- Holds the fixed ends of a mast's two lift chains and steadies the lift cylinder about two thirds of the way up.
- Datum: the front face of the mast's 25 mm cross tie, and the truck's centre line. The shelf is welded to that face.
- Cylinder: 70 mm in diameter, upright, its axis 68 ahead on the centre line. It is painted, and must pass through from above.
- Chain anchors: M16 bolts with 24 mm nuts, 78 either side and 18 ahead. Each pulls upward with up to 10.6 kN.
- A 6 mm leak tube runs down 45 to the right and 23 ahead.
- A cable guide, screwed to the same tie, runs upright past the shelf's right end. Its near flank is 99 to the right and reaches 26 ahead.
- Two lugs on the moving carriage pass the shelf in every lift. They begin 96 ahead, and their inner edges are 56 either side of centre.
- 300 a year.

The chains want width near the tie, and the passing lugs forbid it further out, so the shelf has a broad root and a narrow nose. The root is 196 mm wide and carries both anchors. On the right that leaves 1 mm to the cable guide, so the shelf is welded along its top and underside only, and no bead may stand out from its right end. The nose is 100 mm wide, which leaves 6 mm to each lug, and ends in rounded corners 122 mm ahead of the tie.

The cylinder passes through a 71 mm hole, half a millimetre clear all round for paint. At least 14 mm of plate is left beside it.

Both chains pull with 21 kN at 18 mm from the weld. That is 0.38 kN m on a root of 20.4 cm³, or 19 MPa. Strength alone would allow thinner plate; 25 mm matches the tie, so both can be cut from the same S355 stock.

The profile is laser-cut. The 17.5 mm anchor holes and the 10 mm hole for the leak tube are drilled.

The model, in build123d:

```python
"""Anchor shelf. Steadies the barrel and takes the chains' fixed ends

x = 0 is the truck's centre line, the tie's front face lies at y = 482, and z = 0 is the shelf's underside.
"""

from build123d import *

UP = (0, 0, 1)
RIGHT = (1, 0, 0)
FORE = (0, 1, 0)
SIDES = (-1, 1)
CUT = Mode.SUBTRACT
CLEAR = {3: 3.4, 4: 4.5, 5: 5.5, 6: 6.6, 8: 9, 10: 11, 12: 13.5, 16: 17.5}  # ISO 273 medium


def grid(across, along, x=0, y=0):
    """The corners of a rectangle about (x, y); two points if one side is 0."""
    return sorted({(x + i * across / 2, y + j * along / 2) for i in SIDES for j in SIDES})


MAST_REAR = 482
MAST_SHELF_T = 25
RAM_Y = 550
BARREL_D = 70
LEAK_HOLE = (45, 505)
CHAIN_X = 78
CHAIN_R = 50


def both_sides(right):
    """A line that is symmetric about x = 0, from its right half."""
    return [(-x, *rest) for x, *rest in right[::-1]] + right


def at(point, way=UP):
    """The place at a point whose z axis points that way."""
    return Plane(point, x_dir=FORE if abs(way[0]) == 1 else RIGHT, z_dir=way).location


def outline(corners):
    """A sketch through corners (x, y) or (x, y, radius)."""
    turn = sum(a[0] * b[1] - a[1] * b[0] for a, b in zip(corners, corners[1:] + corners[:1]))
    with BuildSketch() as sketch:
        Polygon(*[c[:2] for c in corners[::1 if turn > 0 else -1]], align=None)
        for x, y, radius in (c for c in corners if len(c) == 3):
            fillet(sketch.vertices().sort_by_distance((x, y, 0))[0], radius)
    return sketch.sketch


def boss(d, length, places=((0, 0, 0),), way=UP, mode=Mode.ADD):
    with Locations(*[at(p, way) for p in places]):
        Cylinder(d / 2, length, align=(Align.CENTER, Align.CENTER, Align.MIN), mode=mode)


def holes(d, depth, places=((0, 0, 0),), way=UP):
    boss(d, depth, places, way, CUT)


with BuildPart() as shelf:
    extrude(outline(both_sides([(98, MAST_REAR), (98, RAM_Y - 25, 12), (50, RAM_Y + 10, 12), (50, RAM_Y + 54, 35)])), MAST_SHELF_T)
    holes(BARREL_D + 1, MAST_SHELF_T, [(0, RAM_Y)])
    holes(CLEAR[16], MAST_SHELF_T, grid(2 * CHAIN_X, 0, y=RAM_Y - CHAIN_R))
    holes(10, MAST_SHELF_T, [LEAK_HOLE])

result = shelf.part
```
